When a transport robot backs onto its dock, a sprung dock contact presses on this part, and the battery charges through it.

- Current 80 A at up to 57 V, many dockings a day, indoors with some dust.
- The robot's rear may stand up to 12 mm lower when loaded, and the dock's contact must still meet the face.
- It mounts in an insulating block 12 mm thick. The block has a seat 4 mm deep, 40.4 mm wide and 36.4 mm high, with an 11 mm hole through its middle.
- Behind the block come a 2 mm washer, an M10 nut 8 mm high, a 2 mm cable lug and a second such nut.
- It must not turn while the nuts are tightened, and its face must stand proud of the block.
- Two per robot, 200 a year.

Brass C360 conducts well enough here and turns cleanly, so head and shank are one piece with no joint between them. The face is silver plated to keep its resistance low over many dockings.

The head is 40 mm across and 6 mm thick, so it stands 2 mm out of the 4 mm seat. Two flats, 36 mm apart, are cut on it afterwards. They lie against the seat's straight sides and stop the part from turning under the spanner. With 36 mm of height and 12 mm of travel, 24 mm remains for the dock's contact.

The shank is 10 mm in diameter, for an M10 thread. At the thread's core, about 52 mm², 80 A gives 1.5 A/mm². It is 30 mm long: 8 mm of block, the washer, the lug and two nuts take 28. The head's round edge and the shank's end have 1 mm chamfers.

CAD program (CadQuery, mm):

```python
"""Charging contact."""

import cadquery as cq

CONTACT_D = 40
CONTACT_FLATS = 36
CONTACT_T = 6
CONTACT_SHANK = 30


def contact_profile(head, thread, shank):
    r = thread / 2
    return [(0, -shank), (r - 1, -shank), (r, 1 - shank), (r, 0), (head / 2, 0), (head / 2, CONTACT_T - 1), (head / 2 - 1, CONTACT_T), (0, CONTACT_T)]


CONTACT_PROFILE = contact_profile(CONTACT_D, 10, CONTACT_SHANK)


def make_charging_contact():
    contact = cq.Workplane("XZ").polyline(CONTACT_PROFILE).close().revolve(360, (0, 0, 0), (0, 1, 0))
    flats = (
        cq.Workplane("XY")
        .rarray(1, CONTACT_FLATS + CONTACT_D, 1, 2)
        .box(CONTACT_D, CONTACT_D, CONTACT_T, centered=(True, True, False))
    )
    return contact.cut(flats)


result = make_charging_contact()
```
